This arm carries the rear left motor of a pocket quadcopter and folds forward by 121° along the body. Origin: pivot axis, at the lower bearing face. In flight x runs along the arm and y toward the tail; millimetres.

It turns on a post 5.6 thick with 0.6° draft, between faces 7.3 apart. Near the pivot it passes a body slot from z = -0.2 to 7.4, out to about x = 12, whose two ends stop it open and folded. A leaf spring stands inboard, below z = 3.6, with its face 5.1 from the axis; its nose, 1.2 high, bears on the root to hold both end positions.

The motor's axis is at x = 78, y = 4.5. Its 14.6 base sits at z = 1.5 on two M1.6 screws, 11 apart across the arm. Its bell, 17.5 wide, turns from z = 4.6 up. Blades, of type B, sweep above z = 10.2. Ground is z = -17.2. Folded, the body's flank lies at y = -5.2 by the pivot and -5.9 by the motor.

Three 1 mm leads must reach the body unseen. A separate cover closes the arm from below, on two 1.7 x 5 thread-forming screws at x = 31 and 58. Thrust is 0.8 N; a landing may put 15 N on the foot. Yearly: 100,000.

The body slot is only 7.6 mm high, too low for a beam that is stiff over 78 mm. So the arm has two heights. Its root is 6.8 mm high and passes the slot; between x = 21 and 26 the underside drops 4.7 mm to a full beam 9.2 wide.

I centre the beam on the motor's line, y = 4.5, and let the barrel stand aside. Folded, the beam then runs parallel to the flank, about 5 mm off it, and the motor's cup just clears.

It is one ABS moulding, cored from below. In the low root the channel is a slot of 1.6 mm, which leaves thick walls where the bending is greatest and room for the leads one above the other. From x = 20 to 25 it widens to 6.8.

The barrel has a notched track below and a spool for the leads above. A short hollow stub under the motor reaches the ground, and two dots call for blade B.

The model, in FreeCAD:

```python
"""Rear arm left. Here z runs from the underside of the full beam, so the lower bearing face lies at z = 4.7."""

import math
import FreeCAD as App
import Part
from FreeCAD import Vector

WALL = 1.2
SLOPE, CORE_SLOPE = math.tan(math.radians(1)), math.tan(math.radians(0.6))  # draft of walls and of bores
SHUT_OFF = math.tan(math.radians(4))  # lean of the edges along which the halves of a mould meet
INSIDE_R = 0.6  # where two walls meet
GAP = 0.1
PILOT_D = 1.35
PILOT_DEPTH = 5
COUNTERBORE_D = 3.5
BOSS_D, CUP_D = 3.8, 5.6
REAR_PIVOT, REAR_ANGLE, REAR_LENGTH, REAR_FOLD, DOG_LEG = (26, 32.4, 12.5), 31.5, 78, -121, 4.5
BEAM, CHANNEL = 4.6, 3.4  # half widths
BEAM_SIDE_Z, BEAM_RIDGE_Z, BEAM_DRAFT = 11.2, 12.1, 0.7
REAR_ROOT, REAR_STEP, REAR_HIP, REAR_RIDGE = (4.7, 11.5), (21, 26), (18, 20), 2.2
BARREL_H = 7.2
POST_D = 5.6
POST_PLAY = 0.15
LEAD_IN = 0.3
TRACK_H, SPOOL_R = 3.4, 3.9  # the detent runs on the barrel's lower part, and the motor leads wind on the spool above it
REAR_EXIT, REAR_HEEL, REAR_GUSSET, LEAD_SLOT = 4.3, 2.5, 7.3, 1.6
MARK_D, MARK_H, MARK_PITCH, MARKS = 1.2, 0.25, 2, {"A": 1, "B": 2}  # dots that tell which blade goes on which arm
ARM_MARK_AT = (15, 2.3, -0.5)
POD_R, POD_H, SCOOP_R = 9.4, 9, 12
MOTOR_SEAT_Z, MOTOR_SCREW_Z = 6.2, 4.8
STUB_TOP, STUB_FOOT = (-2.7, 2.7, 3.3, 1.1), (-1.8, 1.8, 2.6, 0.8)
COVER_CUP_H = 2.7
COVER_SCREWS = (31, 58)
CHANNEL_END = 6.4
REAR_THROAT = (20, 25)  # where the channel widens behind its thick-walled root
NOTCH_DEPTH = 0.45
NOSE_W = 0.3
NOSE_FLANK = math.tan(math.radians(36))
NOTCH_LEAD = 2  # degrees by which each notch lies beyond its stop, so that the nose holds the arm against it
BASE_PILOT = (5.4, 0.8)
MOTOR_HOLES = 11
ROTORS = {"front left": (38, "A", 0), "front right": (138, "B", 0), "rear left": (139, "B", -5), "rear right": (36, "A", 18)}  # hub's angle, hand, second blade's lag


def both(points):
    """Points of the left side, and their twins on the right."""
    return [*points, *[(-p[0], *p[1:]) for p in reversed(points) if p[0]]]


def box(x0, x1, y0, y1, radius=0):
    return [(x0, y0, radius), (x1, y0, radius), (x1, y1, radius), (x0, y1, radius)]


def patch(x, y, width, length, radius=0):
    return box(x - width / 2, x + width / 2, y - length / 2, y + length / 2, radius)


def octagon(x0, x1, half, chamfer):
    return [(x0 + chamfer, -half), (x1 - chamfer, -half), (x1, chamfer - half), (x1, half - chamfer),
            (x1 - chamfer, half), (x0 + chamfer, half), (x0, half - chamfer), (x0, chamfer - half)]


def turned(points, angle, at=(0, 0)):
    c, s = math.cos(math.radians(angle)), math.sin(math.radians(angle))
    return [(at[0] + c * p[0] - s * p[1], at[1] + s * p[0] + c * p[1], *p[2:]) for p in points]


def corners_of(points):
    """Each corner with the directions to its two neighbours, and its mark."""
    for before, here, after in zip(points[-1:] + points[:-1], points, points[1:] + points[:1]):
        corner = Vector(here[0], here[1], 0)
        back = (Vector(before[0], before[1], 0) - corner).normalize()
        ahead = (Vector(after[0], after[1], 0) - corner).normalize()
        yield corner, back, ahead, (*here, 0)[2]


def inset(points, by):
    """A counter-clockwise outline with every side moved inward."""
    moved = []
    for corner, back, ahead, mark in corners_of(points):
        first, second = Vector(back.y, -back.x, 0), Vector(-ahead.y, ahead.x, 0)
        spot = corner + (first + second) * (by / (1 + first.dot(second)))
        moved.append((spot.x, spot.y, max(mark - by, 0.15) if mark > 0 else mark))
    return moved


def outline(points, z=0):
    """A closed wire at height z; a positive third number rounds that corner."""
    nodes = []
    for corner, back, ahead, mark in corners_of(points):
        corner = corner + Vector(0, 0, z)
        if mark > 0:
            half = back.getAngle(ahead) / 2
            run, sag = mark / math.tan(half), mark / math.sin(half) - mark
            nodes.append((corner + back * run, corner + (back + ahead).normalize() * sag, corner + ahead * run))
        else:
            nodes.append((corner,))
    edges = []
    for here, after in zip(nodes, nodes[1:] + nodes[:1]):
        if len(here) == 3:
            edges.append(Part.Arc(*here).toShape())
        edges.append(Part.LineSegment(here[-1], after[0]).toShape())
    return Part.Wire(edges)


def lofted(*levels):
    """A solid through outlines, each given with its height."""
    return Part.makeLoft([outline(points, height) for height, points in levels], True, True)


def prism(points, start, end):
    return Part.Face(outline(points, start)).extrude(Vector(0, 0, end - start))


def drafted(points, tip, root, slope=SLOPE):
    """A rib or pocket of this outline at its tip, which widens toward its root."""
    return lofted((tip, points), (root, inset(points, -slope * abs(root - tip))))


def posts(places, d, tip, root, slope=SLOPE):
    """Round posts or core pins of diameter d at the tip, which widen toward the root."""
    grown = d / 2 + slope * abs(root - tip)
    (low, low_r), (high, high_r) = sorted([(tip, d / 2), (root, grown)])
    return Part.makeCompound([Part.makeCone(low_r, high_r, high - low, Vector(x, y, low)) for x, y in places])


def holes(places, d, start, end):
    return Part.makeCompound([Part.makeCylinder(d / 2, end - start, Vector(x, y, start)) for x, y in places])


def pilots(places, mouth, bottom):
    """Cored holes for thread-forming screws."""
    return posts(places, PILOT_D - 0.05, bottom, mouth, CORE_SLOPE)


def sideways(profile, reach=30):
    """An arm's side view (x, z) drawn through its whole width."""
    return prism(profile, -reach, reach).rotated(Vector(0, 0, 0), Vector(1, 0, 0), 90)


def turned_part(profile):
    """A round part from its (radius, z) outline."""
    solid = Part.Face(outline(profile)).revolve(Vector(0, 0, 0), Vector(0, 1, 0), 360)
    return solid.rotated(Vector(0, 0, 0), Vector(1, 0, 0), 90)


def eased(room, chosen, radius=INSIDE_R):
    """A hollow with those edges rounded whose middles are chosen."""
    return room.makeFillet(radius, [edge for edge in room.Edges if chosen(edge.CenterOfMass)])


CENTRE = [(0, 0)]


def post_r(height):
    return POST_D / 2 - CORE_SLOPE * height


def pod_body(x, y):
    return posts([(x, y)], 2 * POD_R - 0.2, POD_H, 0)


def channel_end(length, z):
    """The channel opens into the pod through a flat that leans, for the halves of the mould meet on it."""
    return length - CHANNEL_END - SHUT_OFF * (z + 1), z


def pod_room(x, y):
    """The cup under the motor, with the scoop round its bell; the flat and two seats for the motor's base stay."""
    room = turned_part([(0, WALL), (POD_R - WALL - 0.15, WALL, INSIDE_R), (POD_R - WALL, POD_H), (POD_R - 0.3, POD_H),
                        (SCOOP_R, BEAM_RIDGE_Z + 0.2), (0, BEAM_RIDGE_Z + 0.2)]).translated(Vector(x, y, 0))
    for angle in (90, -90):
        seat = [(BASE_PILOT[0] / 2 + GAP, -CUP_D / 2, 2), (12, -CUP_D / 2), (12, CUP_D / 2), (BASE_PILOT[0] / 2 + GAP, CUP_D / 2, 2)]
        room = room.cut(drafted(turned(seat, angle, (x, y)), MOTOR_SEAT_Z, 0))
    room = room.cut(sideways([(x - SCOOP_R, 0), channel_end(x, 0), channel_end(x, POD_H), (x - SCOOP_R, POD_H)]))
    return room.removeSplitter()


def motor_screws(x, y):
    return [(x, y + way * MOTOR_HOLES / 2) for way in (1, -1)]


def arm_screw_holes(x, y):
    pins = posts(motor_screws(x, y), COUNTERBORE_D, MOTOR_SCREW_Z, -1)
    pins = pins.fuse(holes(motor_screws(x, y), 1.8, MOTOR_SCREW_Z, MOTOR_SEAT_Z))
    return pins.fuse(pilots([(at, y) for at in COVER_SCREWS], COVER_CUP_H, COVER_CUP_H + PILOT_DEPTH))


def spool(low):
    return posts(CENTRE, 2 * SPOOL_R - 0.1, low + BARREL_H, low + TRACK_H - 0.5, CORE_SLOPE)


def barrel_cuts(low, exit_x, exit_y, angles):
    """The bore with its two lead-ins, the rebate round the spool, and the detent's notches for open and folded."""
    high, track, lead_in = low + BARREL_H, low + TRACK_H, LEAD_IN * 2 / 3
    mouth, top = [post_r(height) + POST_PLAY / 2 for height in (0, BARREL_H)]
    floor, flare = BEAM - NOTCH_DEPTH, 1.5 * NOSE_FLANK + NOSE_W / 2
    notch = [(floor, NOSE_W / 2), (floor, -NOSE_W / 2), (floor + 1.5, -flare), (floor + 1.5, flare)]
    cuts = drafted([(-7, -5), (-3.5, -5), (0, 0), (0, exit_y), (exit_x, exit_y), (exit_x, BEAM + 0.5), (-7, BEAM + 0.5)], track, high + 1)
    cuts = cuts.cut(spool(low))
    cuts = cuts.fuse(turned_part([(0, low), (mouth + lead_in, low), (mouth, low + lead_in), (top, high - GAP), (top + GAP, high), (top + GAP, high + 1), (0, high + 1)]))
    for angle in angles:
        cuts = cuts.fuse(lofted((low, turned(notch, angle)), (high + GAP, turned(inset(notch, -0.08), angle))))
    return cuts.removeSplitter()


def with_marks(arm, x, y, hand):
    """An arm with the dots of its blades' hand sunk into its top."""
    side_z = BEAM_SIDE_Z + 0.5
    top = side_z + (BEAM_RIDGE_Z - side_z) * (y - DOG_LEG + BEAM) / (REAR_RIDGE + BEAM)
    for k in range(MARKS[hand]):
        at = (x - ARM_MARK_AT[0] - k * MARK_PITCH, y)
        arm = arm.cut(holes([at], MARK_D, top - MARK_H, top + 1))
    return arm


def channel_roof(length, root):
    """The side view of an arm's hollow, from the given points at its root to the pod."""
    end, low = length - CHANNEL_END, POD_H - 1.3
    return sideways([(-1, -1), channel_end(length, -1), channel_end(length, low), (end - 3.2, low), (end - 6.2, BEAM_SIDE_Z - 0.9), *root])


def channel_plan(start, end, throat):
    """An arm's hollow from above, about the beam's middle; before its throat it is a slot for the leads."""
    narrow, wide = LEAD_SLOT / 2, CHANNEL
    return turned(both([(narrow, start), (narrow, throat[0]), (wide, throat[1]), (wide, end)]), -90)


def lead_recess(x, near, far, low):
    """The recess by which the leads leave an arm's root. Its end lies at x on the underside and leans, for the halves of the mould meet on it."""
    spread = math.tan(math.radians(BEAM_DRAFT))
    return lofted(*[(z, box(x - 0.8, x + SHUT_OFF * (z - low), near - spread * z, far + spread * z)) for z in (0, BEAM_RIDGE_Z + 1)])


REAR_UNDERSIDE = [(-8, REAR_ROOT[0]), (REAR_STEP[0], REAR_ROOT[0]), (REAR_STEP[1], 0)]


def rear_recess():
    return lead_recess(REAR_EXIT, DOG_LEG - (LEAD_SLOT + GAP) / 2, DOG_LEG + (LEAD_SLOT + GAP) / 2, REAR_ROOT[0])


def rear_channel():
    plan = turned(channel_plan(REAR_EXIT - 0.5, REAR_LENGTH, REAR_THROAT), 0, (0, DOG_LEG))
    channel = lofted((-0.5, inset(plan, -0.06)), (BEAM_SIDE_Z, inset(plan, 0.08)))
    roof = channel_roof(REAR_LENGTH, [(REAR_HIP[0], REAR_ROOT[1] - 1), (-1, REAR_ROOT[1] - 1)])
    return channel.common(roof).removeSplitter()


def stub_core(wall=1):
    at = (REAR_LENGTH, DOG_LEG)
    return lofted((-7, turned(patch(0, 0, 4.3 - 2 * wall, 5.7 - 2 * wall, 0.6), 0, at)), (WALL + 0.1, turned(patch(0, 0, 5.2 - 2 * wall, 6.2 - 2 * wall, 0.6), 0, at)))


def rear_arm():
    length, near, far = REAR_LENGTH, DOG_LEG - BEAM, DOG_LEG + BEAM
    inner, outer = DOG_LEG - LEAD_SLOT / 2 - GAP, DOG_LEG + LEAD_SLOT / 2 + GAP
    height = BEAM_RIDGE_Z + 0.1
    taper = height * math.tan(math.radians(BEAM_DRAFT))

    # the beam's sides run on into the round barrel
    flank = turned([(BEAM, 0)], 320)[0]
    buried = tuple(f + 0.2 * (f - g) for f, g in zip(flank, (REAR_GUSSET, near)))
    plan = [(REAR_GUSSET, near), (length - 4, near), (length - 4, far), (REAR_HEEL, far), (REAR_HEEL, outer), (REAR_EXIT, outer), (REAR_EXIT, inner), (0, inner), buried]
    barrel_r = BEAM + 0.052
    beam = lofted((0, inset(plan, -0.05)), (height, inset(plan, taper - 0.05)))
    beam = beam.fuse(Part.makeCone(barrel_r, barrel_r - taper, height)).removeSplitter()
    beam = beam.common(sideways([*REAR_UNDERSIDE, (length, 0), (length, 14), (REAR_HIP[1] + 3, 14), (REAR_HIP[0], REAR_ROOT[1]), (-8, REAR_ROOT[1])]))
    ridge = prism([(-8, -1), (far + 0.4, -1), (far + 0.4, BEAM_SIDE_Z + 0.3), (DOG_LEG + REAR_RIDGE, BEAM_RIDGE_Z), (near, BEAM_SIDE_Z + 0.5),
                   (-8, BEAM_SIDE_Z + 0.5)], -8, length)
    beam = beam.common(ridge.rotated(Vector(0, 0, 0), Vector(1, 1, 1), 120))  # section in y and z, drawn along x
    beam = beam.cut(rear_recess()).removeSplitter()

    arm = beam.fuse(spool(REAR_ROOT[0])).removeSplitter()
    arm = arm.fuse(pod_body(length, DOG_LEG)).removeSplitter()
    stub = lofted((-REAR_PIVOT[2], octagon(*STUB_FOOT)), (0, octagon(*STUB_TOP)))
    arm = arm.fuse(stub.translated(Vector(length, DOG_LEG, 0))).removeSplitter()
    arm = arm.cut(pod_room(length, DOG_LEG))
    arm = arm.cut(stub_core())
    arm = arm.cut(eased(rear_channel(), lambda middle: middle.z > POD_H and abs(middle.y - DOG_LEG) > LEAD_SLOT / 4 and middle.x < length - SCOOP_R))
    arm = arm.fuse(posts([(x, DOG_LEG) for x in COVER_SCREWS], BOSS_D - 0.3, COVER_CUP_H, BEAM_SIDE_Z)).removeSplitter()
    arm = arm.cut(arm_screw_holes(length, DOG_LEG))
    notches = [180 - REAR_ANGLE - fold for fold in (NOTCH_LEAD, REAR_FOLD - NOTCH_LEAD)]
    arm = arm.cut(barrel_cuts(REAR_ROOT[0], REAR_HEEL + 0.8, inner - 0.6, notches))
    return arm.removeSplitter()


def make_rear_arm_left():
    return with_marks(rear_arm(), REAR_LENGTH, DOG_LEG + ARM_MARK_AT[2], ROTORS["rear left"][1])


result = make_rear_arm_left()
Part.show(result)
```
